- The hinge barrel of a coupler adapter. A suspension fork swings on it by 277 degrees under a hanging grab.
- It fits between two fork ears 410 mm apart, on a 70 mm pin.
- Each end takes a pressed bush, 82 mm outside and 44 mm long, with a 5 mm flange. Leave 1 mm of side play at each end.
- Measured from the tube's middle, two ribs hold it at 95 to 120 mm on each side.
- Pull: up to 60 kN, shared by the two bushes.
- One M10 × 1 grease nipple must supply both bushes and be safe from stones.
- Mud and rain; bushes get renewed.
- 60 a year.

The length follows from the fork: 410 − 2 × (5 + 1) = 398 mm.

The nipple sets the wall. Sunk in a well 14 mm deep, with 9 mm of thread below, it needs 23 mm of metal. An outside of 126 mm and a bore of 78 mm give 24. Strength then follows easily: 30 kN at each bush, 70 mm outside its rib, bends the tube by 2.1 kN m, or about 12 MPa.

The well sits at the middle, and the 78 mm bore leads grease to both bushes. Their 82 mm seats are 49 mm deep, so a 44 mm bush never bottoms.

It is thick S355 tube, turned. The seats are left small and line-bored in one setting after the ribs are welded on, since welding pulls them out of line. Lead-ins of 1 mm start the bushes.

CAD program (CadQuery, mm):

```python
"""Pivot tube, along z from one end at z = 0; its middle, from which the ribs are measured, is at z = 199."""

import cadquery as cq

LEAD = 1  # lead-in of bores
BIG_BUSH_D = 82
BIG_BUSH_LENGTH = 44
BIG_FLANGE_T = 5
BIG_END_PLAY = 1
NIPPLE_WELL_D = 20
NIPPLE_WELL_DEPTH = 14
NIPPLE_TAP_DEPTH = 9
GREASE_D = 9
BIG_SIDE_ROOM = BIG_FLANGE_T + BIG_END_PLAY
FORK_GAP = 410
TUBE_D = 126
TUBE_LENGTH = FORK_GAP - 2 * BIG_SIDE_ROOM


def rod_outside(d, z0, z1, edge=1):
    return [(d - 2 * edge, z0), (d, z0 + edge), (d, z1 - edge), (d - 2 * edge, z1)]


TUBE_SEAT, TUBE_BORE = BIG_BUSH_LENGTH + 5, 78
TUBE_END = [(BIG_BUSH_D + 2 * LEAD, 0), (BIG_BUSH_D, LEAD), (BIG_BUSH_D, TUBE_SEAT), (TUBE_BORE, TUBE_SEAT + 2)]
PIVOT_TUBE = rod_outside(TUBE_D, 0, TUBE_LENGTH), TUBE_END + [(d, TUBE_LENGTH - z) for d, z in TUBE_END[::-1]]


def half_section(outside, inside):
    """Half the section of a turned piece, ready to revolve about z."""
    return cq.Workplane("XZ").polyline([(d / 2, z) for d, z in outside + inside[::-1]]).close()


def hole_tool(*steps):
    """A stepped hole from z = 0 down, as (diameter, depth) pairs."""
    tool = cq.Workplane("XY")
    for d, depth in steps:
        tool = tool.union(cq.Workplane("XY").circle(d / 2).extrude(-depth))
    return tool


def grease_tool(depth):
    """A well for a nipple, its M10 x 1 thread, and the way through the wall into the bore."""
    return hole_tool((NIPPLE_WELL_D, NIPPLE_WELL_DEPTH), (10, NIPPLE_WELL_DEPTH + NIPPLE_TAP_DEPTH), (GREASE_D, depth))


result = (
    half_section(*PIVOT_TUBE)
    .revolve(360, (0, 0, 0), (0, 1, 0))
    .cut(
        grease_tool(TUBE_D / 2)
        .rotate((0, 0, 0), (0, 1, 0), 90)
        .translate((TUBE_D / 2, 0, TUBE_LENGTH / 2))
    )
)
```
